This frame joins the cups of a crane-hung vacuum lifter to its tilting head and carries all its equipment; 150 are needed a year, for outdoor use. Measured from the cups' middle and the frame's underside, four cups hang at x = ±170 and ±510 mm, each on three M8 screws at (-14, -85), (-14, 85) and (24, 85) from its centre, with a 16 mm hexagon fitting rising at (-9, -59). A 16 mm tilt pin crosses at x = 50, 25 mm up. The head's two 8 mm bars rest on it 47 mm up, their outer faces 210 mm apart, and a latch pivots on M8 screws at x = -216, 23 mm up, with M6 stop screws 16 mm above them. Guards (M8, x = 98 and 446, 27 mm up) and valves (G1/4, x = 226, 33 mm up) mount outside; gauge blocks sit inside behind the valves, on M5 screws 16 mm to either side of them, and the valves' hoses come in through grommets in 16 mm holes at x = 405, 33 mm up; pump, battery, reservoirs and control box sit inside on M4 screws, out to x = 589. At worst, with a centred load, the outer cups alone carry 1,472 N each.

The head needs two upright sides and the equipment needs a floor, so the frame is one U, 210 mm wide and 47 mm high, laser cut from 5 mm S355 and bent twice. The outer cup bends it with 1,472 N × 560 mm = 824 Nm at the tilt pin. With the pin holes taken out, the section modulus is about 4,570 mm³, which gives 180 MPa.

The 5 mm floor holds seven turns of M4 thread, so the equipment needs no nuts underneath, where the cups are. The inner bend radius is 8 mm, which this steel bears if the blank is nested with its bends across the rolling direction.

Pin holes, threads and holes near the bends are made after bending, so both sides line up. The length of 1,180 mm covers the outermost screws of the cups and the equipment. Over the last 170 mm the sides taper to 27 mm, where the bending has fallen off.

The model, in CadQuery:

```python
"""Channel."""

import cadquery as cq

SIDES = (1, -1)
TILT_X = 50
TILT_Z = 58
PIN_D = 16
CUP_PITCH = 340
CUP_H = 33
CUP_X = [(k - 1.5) * CUP_PITCH for k in range(4)]  # centred on the rotation axis, so that a load turns in balance
CUP_SCREWS = [(-14, -85), (-14, 85), (24, 85)]  # with the arm raised, a straight key reaches all twelve past the equipment
CUP_PORT = (-9, -59)
CHANNEL_L, CHANNEL_W, CHANNEL_H, CHANNEL_T, CHANNEL_R = 1180, 210, 47, 5, 8
CHANNEL_TAPER, CHANNEL_END_H = 170, 27
RAIL_Y = CHANNEL_W / 2
GUARD_X = (98, 446)
GUARD_Z = 60
LATCH_X = -216
LATCH_Z = 56
LATCH_STOP_R = 16
TANK_W = 60
TANK_Y = 28
FOOT_SCREW_OUT = 7
TANK_X = {1: 481, -1: -503}  # left ends; all places on a reservoir count from there
TANK_FEET = {1: ((16, -1), (108, 1)), -1: ((16, -1), (184, 1))}  # place, and 1 if the tab points to the rail
GAUGE_X = 226
BLOCK_SCREW_X = 16
VALVE_Z = 66
GROMMET_X, GROMMET_HOLE = 405, 16
COMB_X = (36, 62)
COMB_SCREW_Y = 44
CLIP_W = 19
CLIP_T = 1.5
CLIP_TAB = 12
CLIPS = [(-250, -69, 1), (-100, -80.5, 1), (-62, -36.5, -1), (182, -75, 1), (365, -80.5, 1), (445, 69, 1)]  # x, y, and the side of the tab
PUMP_X = 316
PUMP_FEET = [(x, s * 52) for x in (-54, 29) for s in SIDES]
BATTERY_X, BATTERY_Y, BATTERY = -105, 23, (151, 94, 65)  # 12 V 7 Ah case lying on its side
CLAMP_T = 2
CLAMP_SCREW_X = BATTERY[0] / 2 + CLAMP_T + 12
SOCKET_X = -256
SOCKET_Y = -8
ANGLE_SCREWS = [(s * 12, 46) for s in SIDES]
BREAKER_X, BREAKER_Y, BREAKER_SCREW = -238, 70, 22
BOX_X = 431
BOX_Y = -5
BOX_SCREWS = [(sx * 26, sy * 49) for sx in SIDES for sy in SIDES]

TANK_SCREWS = [(TANK_X[s] + x, s * (TANK_Y + tab * (TANK_W / 2 + FOOT_SCREW_OUT))) for s in SIDES for x, tab in TANK_FEET[s]]
CLAMP_SCREWS = [(BATTERY_X + s * CLAMP_SCREW_X, BATTERY_Y) for s in SIDES]
ANGLE_PLACES = [(SOCKET_X + x, SOCKET_Y + y) for x, y in ANGLE_SCREWS]
BUFFER_PLACES = [(PUMP_X + x, y) for x, y in PUMP_FEET]
BOX_PLACES = [(BOX_X + x, BOX_Y + y) for x, y in BOX_SCREWS]
BREAKER_PLACES = [(BREAKER_X + s * BREAKER_SCREW, BREAKER_Y) for s in SIDES]
CLIP_SCREW_Y = CLIP_W / 2 + CLIP_T + CLIP_TAB / 2
LINE_SCREWS = [*[(sum(COMB_X) / 2, s * COMB_SCREW_Y) for s in SIDES], *[(x, y + tab * CLIP_SCREW_Y) for x, y, tab in CLIPS]]
CUP_PLACES = [(cx + x, y) for cx in CUP_X for x, y in CUP_SCREWS]
PORT_PLACES = [(cx + CUP_PORT[0], CUP_PORT[1]) for cx in CUP_X]
TAPPED_PLACES = TANK_SCREWS + CLAMP_SCREWS + ANGLE_PLACES + BUFFER_PLACES + BOX_PLACES + BREAKER_PLACES + LINE_SCREWS
FLOOR_CUTS = [(PORT_PLACES, 20), (CUP_PLACES, 9), (TAPPED_PLACES, 4)]  # places and diameter; the last are M4 threads
RAIL_CUTS = [*[(x, GUARD_Z, 9) for x in GUARD_X], *[(GAUGE_X + s * BLOCK_SCREW_X, VALVE_Z, 5.5) for s in SIDES], (GAUGE_X, VALVE_Z, 14),
             (GROMMET_X, VALVE_Z, GROMMET_HOLE), (LATCH_X, LATCH_Z + LATCH_STOP_R, 6.6),
             (TILT_X, TILT_Z, PIN_D), (LATCH_X, LATCH_Z, 8.1)]
CHANNEL_ENDS = (TILT_X - CHANNEL_L / 2, TILT_X + CHANNEL_L / 2)

left, right = CHANNEL_ENDS

# side view with tapered ends, rounded along the outer bends
channel = (
    cq.Workplane("XZ")
    .polyline([
        (left, 0),
        (right, 0),
        (right, CHANNEL_END_H),
        (right - CHANNEL_TAPER, CHANNEL_H),
        (left + CHANNEL_TAPER, CHANNEL_H),
        (left, CHANNEL_END_H),
    ])
    .close()
    .extrude(RAIL_Y, both=True)
    .edges("|X and <Z")
    .fillet(CHANNEL_R + CHANNEL_T)
)

# the space between the rails
inside = (
    cq.Workplane("XY", origin=(TILT_X, 0, CHANNEL_T))
    .box(CHANNEL_L, CHANNEL_W - 2 * CHANNEL_T, CHANNEL_H, centered=(True, True, False))
    .edges("|X and <Z")
    .fillet(CHANNEL_R)
)
channel = channel.cut(inside)

for places, d in FLOOR_CUTS:
    channel = (
        channel.copyWorkplane(cq.Workplane("XY"))
        .pushPoints(places)
        .circle(d / 2)
        .cutBlind(CHANNEL_T)
    )

# through both rails
for x, z, d in RAIL_CUTS:
    channel = (
        channel.copyWorkplane(cq.Workplane("XZ", origin=(0, RAIL_Y, 0)))
        .pushPoints([(x, z - CUP_H)])
        .circle(d / 2)
        .cutBlind(CHANNEL_W)
    )

result = channel
```
